Two M8 bolts squeeze each knee of a crawler's legs, and friction then holds the set angle. The bolts pass through a folded bracket of 5052-H32 sheet whose cheeks have inner faces 44 mm apart before they are painted. Without support, the cheeks would cave in.

Design what goes between them, round each bolt. Taking the bolt's axis as datum, the lower leg's web comes as close as 15 mm on one side, and the next bolt stands 32 mm away. The piece is slid in sideways before the bolt goes through.

Each bolt is tightened to 10 kN. The cheeks' holes are 8.3 mm. Expect salt spray and years between adjustments. Four knees with two bolts each make 96 a year.

This is a strut under 10 kN, so its end faces decide the size. A plain tube does it: 6061-T6 bright bar, drilled through, faced to length, tumbled and anodised against salt.

It measures 14 mm outside and 8.4 mm inside. After the small chamfers, each end bears on a ring from 9.4 to 13.4 mm across, which is 72 mm². The pressure is 10,000 / 72 = 139 MPa, half the alloy's yield of 276 MPa. The cheeks are softer: 5052-H32 yields at about 193 MPa, so they stand at 72% of it, and hold. The web would allow a larger tube, but nothing asks for one.

The length is 43.6 mm, 0.2 mm a side less than the bare gap between the cheeks. A tube of the full 44 mm would have no play to slide in by, and paint takes about 0.1 mm off the gap at each cheek. The bolt then draws each painted cheek in by the last 0.1 mm. A much shorter tube would let the sheet bend too far before it took load. The bore leaves 0.2 mm all round an M8 bolt, and a 0.5 mm lead-in at both mouths helps the bolt find its way through a tube it can't see. Both ends are alike, so it can't go in the wrong way round.

The part in FreeCAD (millimetres):

```python
"""Knee sleeve."""

import FreeCAD as App
import Part
from FreeCAD import Vector

SHEET = 3
KNEE_W = 50
PLAY = 0.2                                                          # a side, to slide in between painted cheeks; the bolt then draws them in


def turned(profile):
    """Revolves (radius, z) points about z."""
    points = [Vector(r, 0, z) for r, z in profile]
    face = Part.Face(Part.makePolygon(points + points[:1]))
    return face.revolve(Vector(0, 0, 0), Vector(0, 0, 1), 360)


d = 14
bore = 8.4
length = KNEE_W - 2 * (SHEET + PLAY)

end = [(bore / 2, 0.5), (bore / 2 + 0.5, 0), (d / 2 - 0.3, 0), (d / 2, 0.3)]

result = turned(end + [(r, length - z) for r, z in reversed(end)])
Part.show(result)
```
